Four legs carry a spraying drone of 29 kg. Each joins a bracket under the frame to a skid. Datum: the leg's upper end, with distances down its axis.

- The leg leans out 28° from the vertical.
- A tongue, 45 x 6 mm, enters each end by 42 mm.
- The bracket has a shoulder, 10 mm wide across the tongue's thickness, for the upper end to bear on.
- Two M5 bolts cross each tongue, 25 mm apart, at 20 mm and at 262 mm.
- The floor of a shoe meets the lower end at 282 mm; the shoe will be made to fit the leg.
- Hard landing: 650 N upwards at the foot, 100 mm outboard of the upper end, bending the leg across its thin side.
- Mud and crop spray; 2,000 a year.

A tongue at each end calls for a hollow section, so the leg is flat 6061-T6 tube, sawn to 282 mm and drilled in a jig.

Outside it is 50 x 10 mm, as deep as the shoulder that it stands on. A 1.8 mm wall leaves 46.4 x 6.4 mm inside, so the tongues slide in with 0.2 mm to spare on each flat face.

The upper bolt holes are the weakest section. There the lever is 91 mm, so 650 N gives 59 N m, or about 120 MPa on what the holes leave. Yield is about 240 MPa.

Both ends have the same two 5.5 mm holes, 20 mm in, so the leg can't be fitted upside down.

CAD program (build123d, mm):

```python
"""Leg. Its upper end, the brief's datum, lies at z = -18, and its axis runs down to z = -300."""

from build123d import *

CLEAR = {3: 3.4, 4: 4.5, 5: 5.5}  # clearance holes, ISO 273 medium
LEG_WIDTH, LEG_THICK, LEG_WALL, LEG_LENGTH = 50, 10, 1.8, 282
LEG_TOP, LEG_BOLT_END, LEG_BOLT_PITCH = 18, 20, 25
LEG_END = LEG_TOP + LEG_LENGTH
LEG_BOLTS = [(y, -z) for z in (LEG_TOP + LEG_BOLT_END, LEG_END - LEG_BOLT_END) for y in (-LEG_BOLT_PITCH / 2, LEG_BOLT_PITCH / 2)]

with BuildPart() as p:
    with BuildSketch(Plane.XY.offset(-LEG_TOP)):
        RectangleRounded(LEG_THICK, LEG_WIDTH, LEG_WALL)
        Rectangle(LEG_THICK - 2 * LEG_WALL, LEG_WIDTH - 2 * LEG_WALL, mode=Mode.SUBTRACT)
    extrude(amount=-LEG_LENGTH)
    with BuildSketch(Plane.YZ):
        with Locations(*LEG_BOLTS):
            Circle(CLEAR[5] / 2)
    extrude(amount=LEG_THICK, both=True, mode=Mode.SUBTRACT)

result = p.part
```
